A bench robot's foot takes four M8 bolts on a 132 mm circle and two 6 mm dowels 122 mm apart, but the benches have four M6 inserts, 10 mm deep, on a 255 x 185 mm rectangle; this piece joins the two, with both patterns on one centre, the dowels on the long centre line and the bolts at 45° to it. The bolts come 9 mm out of the foot and the dowels 6 mm, no bench screw may stand above the face that the foot sits on, and the arm can tip the piece with 204 N m and twist it with as much. It lives in a workshop with dust and splashes, and we need 1,500 a year.

Two flat patterns, one inside the other, ask for a flat plate. I mill it from ground 6061 tooling plate, so both faces are flat already, and anodise it.

At 285 x 220 mm it leaves 15 mm or more outside the insert centres. It is 10 mm thick so that the M8 bolts find their full 9 mm of thread. The M6 heads sink into counterbores 11 mm wide and 6.2 mm deep. That leaves 3.8 mm under the head, and a 12 mm screw reaches 8.2 mm into the insert.

Tipped across the short side, the two screws of a row pull 204 / 0.185 = 1,103 N. Their lever to the M8 row is 46 mm, and the section there, less two holes, is 269 x 10² / 6 = 4,480 mm³, so it sees 11 MPa. The dowel holes are reamed 6 mm deep and take the twist. The upper edge and the counterbores are chamfered for hands.

The model, in build123d:

```python
"""Table plate."""

from collections import namedtuple
from build123d import *

LEAD_IN = 0.5
EDGE = 0.3
PITCH = {2: 0.4, 2.5: 0.45, 3: 0.5, 4: 0.7, 5: 0.8, 6: 1.0, 8: 1.25}
CLEARANCE = {2: 2.4, 2.5: 2.9, 3: 3.4, 4: 4.5, 6: 6.6, 8: 9}
COUNTERBORE = {3: 6.5, 4: 8, 6: 11}  # DIN 974-1
DRILL_POINT = 0.3  # length of a 118 degree point, in diameters
PLATE_L, PLATE_W, PLATE_T, PLATE_CORNER = 285, 220, 10, 3
PLATE_SCREW_GRID = (255, 185)
PLATE_SCREW_SEAT = 3.8
BASE_PCD = 132
BASE_BOLT = 8
BASE_DOWEL, BASE_DOWEL_PCD = (6, 12), 122
Holes = namedtuple("Holes", "places d depth kind pitch", defaults=[None])  # each place's z points out of the face; kind: drill, flat, tap, ream, or pin (reamed to its floor)


def broken(corners):
    """Radius and height of each corner (diameter, z) or (diameter, z, chamfer) of a turned section."""
    spots = [Vector(c[0] / 2, c[1]) for c in corners]
    points = []
    for k, (corner, spot) in enumerate(zip(corners, spots)):
        beside = (spots[k - 1], spots[(k + 1) % len(spots)])
        points += [spot + (other - spot).normalized() * corner[2] for other in beside] if len(corner) > 2 else [spot]
    return [(round(p.X, 4), round(p.Y, 4)) for p in points]


def section(corners):
    """Half section of a round piece, for a revolve about z."""
    with BuildSketch(Plane.XZ) as sketch:
        with BuildLine():
            Polyline(*broken(corners), close=True)
        make_face()
    return sketch.sketch


def turned(corners):
    """A round solid about z, to be placed and then added or cut."""
    return Solid.revolve(section(corners).face(), 360, Axis.Z)


def circle_of(pcd, count, z, start=0.0, down=False):
    """Places on a bolt circle, on a face that looks up or down."""
    return [Rot(0, 0, start + k * 360 / count) * Pos(pcd / 2, 0, z) * Rot(180 * down, 0, 0) for k in range(count)]


def pilot(holes):
    """Diameter and full depth of the drill that makes a hole, or that goes before its tap or reamer."""
    if holes.kind == "tap":
        pitch = holes.pitch or PITCH[holes.d]
        return round(holes.d - pitch, 2), holes.depth + 2.5 * pitch
    if holes.kind in ("ream", "pin"):
        return round(holes.d - 0.1, 1), holes.depth + 0.8 * (holes.kind == "ream")
    return holes.d, holes.depth


def drill(hole_list):
    """Cuts the holes into the piece that is being built."""
    for holes in hole_list:
        d, depth = pilot(holes)
        corners = [(0, 0), (holes.d, 0), (holes.d, -holes.depth)]
        corners += [(d, -holes.depth), (d, -depth)] if depth > holes.depth else []
        corners += [(0, -depth - (holes.kind != "flat") * DRILL_POINT * d)]
        cutter = turned(corners)
        add([place * cutter for place in holes.places], mode=Mode.SUBTRACT)


PLATE_CORNERS = [Pos(0, 0, PLATE_T) * place for place in GridLocations(*PLATE_SCREW_GRID, 2, 2).local_locations]


def table_plate_holes():
    return [
        Holes(PLATE_CORNERS, CLEARANCE[6], PLATE_T + 0.5, "drill"),
        Holes(PLATE_CORNERS, COUNTERBORE[6], PLATE_T - PLATE_SCREW_SEAT, "flat"),
        Holes(circle_of(BASE_PCD, 4, PLATE_T, 45), BASE_BOLT, PLATE_T + 2.5, "tap"),
        Holes(circle_of(BASE_DOWEL_PCD, 2, PLATE_T), BASE_DOWEL[0], BASE_DOWEL[1] / 2, "ream"),
    ]


with BuildPart() as plate:
    with BuildSketch():
        RectangleRounded(PLATE_L, PLATE_W, PLATE_CORNER)
    extrude(amount=PLATE_T)
    chamfer(plate.edges().group_by(Axis.Z)[-1], LEAD_IN)
    drill(table_plate_holes())
    mouths = plate.edges().filter_by(GeomType.CIRCLE).group_by(Axis.Z)[-1]
    chamfer(mouths.group_by(SortBy.RADIUS)[-1], EDGE)

result = plate.part
```
